At the fingertip end of an exercise glove's actuator, this piece takes the push and pull of a bellows. Measured from its rear face, the bellows has folds 16 mm across behind 0, a 9 mm neck from 0 to 2 mm, and a shut end 12 mm in diameter from 2 to 6.5 mm. Their axis is 12 mm above the cloth. The bellows goes in from the side and must come out again for repair. The rail below has an opening 11.2 by 13.2 mm in a collar 3.5 mm high, over a recess 1.2 mm high and 15.4 mm wide, and the piece enters it from below. The rail's web, 1.2 mm thick, lies on the cloth, which then closes the recess. The piece sees 19 N forward and 11 N back at each stroke, and knocks against tables and cups. Yearly need is 150,000.

Forward thrust comes from the folds pressing on the rear face; vacuum draws the shut end back against the other side of the same wall. That wall is about 2 mm thick, with a 9.2 mm eye and a 6.5 mm throat open to one side. The 12 mm end can't pass the eye.

The thrust acts 11.4 mm above the middle of the rail's web and tips the piece forward with 19.15 × 11.4 = 218 N mm, so the foot uses the full 11 mm of the opening. Flanges 1.1 mm wide and 1.2 mm thick catch under the collar.

It is ABS, injection moulded along the digit. A side core forms a window through both flanks, with about 0.4 mm of room above and below the shut end. The foot is cored by a slot 2.2 mm high, which avoids a thick block that would sink.

Above the foot the front is closed, so knocks from ahead don't reach the shut end. Above the axis it rakes back 4 mm to the 20.6 mm top, and slides off an edge that it meets. Knocks from the side can still reach the bellows: the window is open there, and the folds stand 1.5 mm out beyond each flank.

The model, in build123d:

```python
"""Tip cap. X runs toward the fingertip from the middle of its length, so that the rear face lies at -5.5; Y to the left, Z up from the cloth."""

import math
from build123d import *

DRAFT = 0.6
PLAY = 0.25  # a side, between two mouldings
AXIS_Z = 12
NECK_D = 9
EYE_D = NECK_D + 0.2
THROAT = NECK_D - 2.5
LEAD_IN = 1
KNOB_D = 12
KNOB_L = 4.5
CLIP_W = 13
CLIP_CROWN = 0.8
CLIP_R = 1.1
CLIP_WALL = 1.8
FOOT_LIP = 1.1
FOOT_T = 1.2
FOOT_CORE_H, FOOT_CORE_Z = 2.2, 2.5  # the cap's foot is cored out
CAP_L, CAP_TOP, CAP_RAKE, CAP_WALL = 11, 20.6, 4, 2
BLOCK_W = 14.5


def pattern(corners):
    with BuildSketch() as flat:
        with BuildLine():
            Polyline([c[:2] for c in corners], close=True)
        make_face()
        for x, y, radius in corners:
            if radius:
                fillet(flat.vertices().sort_by_distance((x, y, 0))[0], radius)
    return flat.face()


def post_section(width, top, crown, radius, cored=False, sole=0, lip=FOOT_LIP, lead=0):
    """A post on a flanged foot, drawn across the digit."""
    side = width / 2
    right = [(side + lip - lead, sole)] * bool(lead) + [(side + lip, sole + lead), (side + lip, sole + FOOT_T), (side, sole + FOOT_T), (side, top - crown)]
    with BuildSketch() as section:
        with BuildLine():
            Polyline([(-y, z) for y, z in right[::-1]] + right, close=not crown)
            if crown:
                ThreePointArc(right[-1], (0, top), (-side, top - crown))
        make_face()
        fillet(section.vertices().group_by(Axis.Y)[-1], radius)
        if cored:
            with Locations((0, FOOT_CORE_Z)):
                SlotOverall(width - 2 * CLIP_WALL, FOOT_CORE_H, mode=Mode.SUBTRACT)
    return section.sketch


def keyhole(diameter=EYE_D, throat=THROAT):
    """An eye on the bellows' axis, open to the right through a narrower throat with a lead-in."""
    lip, mouth = -math.sqrt(diameter ** 2 - throat ** 2) / 2 - LEAD_IN, -BLOCK_W / 2 - 0.5
    upper = [(0, throat / 2), (lip, throat / 2), (mouth, throat / 2 + LEAD_IN)]
    with BuildSketch() as hole:
        with Locations((0, AXIS_Z)):
            Circle(diameter / 2)
            Polygon(*upper, *[(y, -z) for y, z in upper[::-1]], align=None)
    return hole.sketch


def wall_slot(first, last, *size):
    """A keyhole along X from first to last, through the cap's rear wall."""
    hole = keyhole(*size)
    with BuildPart() as part:
        with BuildSketch(Plane.YZ.offset(first)):
            add(hole)
        extrude(amount=last - first)
    return part.part


def cap_slot():
    return wall_slot(-CAP_L / 2 - 1, CAP_WALL - CAP_L / 2 + 0.2)


def cap_window():
    """Room for the bellows' knob, through the cap's flanks."""
    rear, front, low, high = CAP_WALL - CAP_L / 2 - 0.1, CAP_L / 2 - CAP_WALL, AXIS_Z - KNOB_D / 2 - 2 * PLAY, AXIS_Z + KNOB_D / 2 + 2 * PLAY
    outline = pattern([(rear, low, 0.4), (front, low, 0.4), (front, AXIS_Z, 2), (rear + KNOB_L + PLAY, high, 0.4), (rear, high, 0.4)])
    with BuildPart() as part:
        with BuildSketch(Plane.XZ.offset(CLIP_W / 2 + 1)):
            add(outline)
        extrude(amount=-CLIP_W - 2, taper=DRAFT)
    return part.part


section, slot, window = post_section(CLIP_W, CAP_TOP, CLIP_CROWN, CLIP_R, cored=True), cap_slot(), cap_window()
with BuildPart() as part:
    with BuildSketch(Plane.YZ.offset(-CAP_L / 2)):
        add(section)
    extrude(amount=CAP_L, taper=DRAFT)
    with BuildSketch(Plane.XZ):
        Polygon((CAP_L / 2, AXIS_Z), (CAP_L, AXIS_Z), (CAP_L, CAP_TOP), (CAP_L / 2 - CAP_RAKE, CAP_TOP), align=None)
    extrude(amount=CLIP_W, both=True, mode=Mode.SUBTRACT)
    add([slot, window], mode=Mode.SUBTRACT)

result = part.part
```
